Four beams tie the two hulls of an aluminium catamaran together; at 20 boats a year that makes 80. One section should serve all four places.

The hulls' outer side plates have their inner faces 1,056 from the centre line, and the beams are as long as the room between them, less a little play to drop in. The hulls' inner sides are at 500, so 1,000 is unsupported. Three beams stand on the hull decks and are welded to them. The fourth lies across the aft face of the stern plate, behind the side plates, in a space only 40 high between the tunnel's opening and the bridge deck.

Take 900 N m of bending in each of the three beams on the hull decks, with the boat fully loaded. Welds fall within the bent length. The beams stand in fresh water and rain, and are painted with the hull.

The stern place allows 40 mm of height, while the other three need depth for bending. A rectangular box answers both: 40 x 80 mm, upright on the decks and laid flat at the stern.

With 4 mm walls and rounded corners the upright section modulus is about 16,200 mm³. Then 900 N m gives 56 MPa. Welding softens 6063-T6 to roughly 65 MPa at yield, so this is the figure that counts, not the strength of the bare bar. A 40 x 60 mm box of the same wall would reach about 87 MPa and fail that test.

The material is 6063-T6 because it is a common extruded stock section. Each beam is 2,110 mm long and needs no machining but a square saw cut at each end. The full 2,112 mm between the outer sides would leave the three deck beams no play to drop in between the welded side plates, which rise above the decks, so each end has 1 mm. Welding shifts those plates a little, so each deck beam is sawn 2 mm shorter than the gap measured at its place. The stern beam lies behind the side plates, where open ends would let spray and rain into its unpainted bore: plugs for 40 x 80 x 4 mm tube, bedded in marine sealant, close both. A closed box also resists twist when the hulls ride different waves, which an open channel would not do well.

The part in build123d (millimetres):

```python
"""Cross beam."""

from build123d import *

PLATE = 4
VENT_D = 5
HULL_OUT = 1060
OUTER = HULL_OUT - PLATE
BEAM_W = 40
BEAM_H = 80
DROP_IN_PLAY = 1  # at each end, between the welded side plates


def spots(place, points, z=0, down=False):
    """Places at points of a pattern, at height z in the frame of place; down turns them over."""
    return [place * Pos(x, y, z) * Rot(180 * down, 0, 0) for x, y in points]


BASE = (Align.CENTER, Align.CENTER, Align.MIN)


def bores(d, points, z0, z1, place=Location(), mode=Mode.SUBTRACT):
    """Round holes (or bosses) in the part being built, from z0 to z1 in the frame of place."""
    with Locations(*spots(place, points, min(z0, z1))):
        Cylinder(d / 2, abs(z1 - z0), align=BASE, mode=mode)


w = BEAM_W
h = BEAM_H
wall = PLATE
length = 2 * (OUTER - DROP_IN_PLAY)
vent = False

with BuildPart() as part:
    with BuildSketch():
        RectangleRounded(w, h, 2 * wall)
        RectangleRounded(w - 2 * wall, h - 2 * wall, wall, mode=Mode.SUBTRACT)
    extrude(amount=length / 2, both=True)
    if vent:
        bores(VENT_D, [(0, 0)], 0, h, Rot(90, 0, 0))

result = part.part
```
